On an alignment lift, the plates under the rear wheels float sideways. Bent 10 mm pins lock them while a car drives on. I need the fixed part that receives the pin's lower end.

Heights count from the runway's underside. The runway's outer wall is upright and flat up to 122 mm. The pin drops through an eye on the floating plate, with its axis 10 mm out from the wall and its underside at 143 mm. The pin's tip must come to rest at 95 mm; any lower, and its bend nears the eye. When unlocked, the plate's edge passes over at 140 mm, so stay below that. Allow 0.8 kN of sideways push per pin. Expect wash water and salt. We use 1,200 a year.

A short block of 20 mm square S235 bar does this with a saw cut and two drilled holes. Its flat side welds straight to the wall and puts the hole's axis 10 mm out, in line with the eye, without a spacer. It is painted with the runway.

The block is 40 mm long and sits from 80 to 120 mm, so its whole back lies on the flat part of the wall and its top stays 20 mm under the passing plate.

The hole is 11 mm wide, 1 mm over the pin, so a slightly misplaced plate can still be locked. It stops 15 mm above the block's base: this floor carries the pin at 95 mm and leaves 25 mm of engagement. The price of a blind hole is that it holds water. With salt about, an undrained one would keep up to 2.4 ml, which can rust the pin fast in its socket. So a 5 mm drain is drilled level through the block from side to side, along the wall, with its axis at 95 mm and crossing the hole's. A drain straight down through the floor would be shut by the pin standing on it. This one stays open at both ends, and the 10 mm pin still rests at 95 mm, on the 2.5 mm of floor under it on each side of the drain.

The part in CadQuery (millimetres):

```python
"""Pin socket. z = 0 is the block's base, 80 mm above the runway's underside; x runs along the wall."""

import cadquery as cq

EYE_W = 20
SOCKET_L = 40
SOCKET_FLOOR = 15
SLIP_PIN_D = 10
DRAIN_D = 5

height = SOCKET_L
floor = SOCKET_FLOOR

block = (
    cq.Workplane("XY")
    .box(EYE_W, EYE_W, height, centered=(True, True, False))
    .faces(">Z")
    .workplane()
    .hole(SLIP_PIN_D + 1, height - floor)
)

# Half of the drain lies below the floor, so the pin can't shut it
drain = cq.Workplane("YZ").center(0, floor).circle(DRAIN_D / 2).extrude(EYE_W, both=True)

result = block.cut(drain)
```
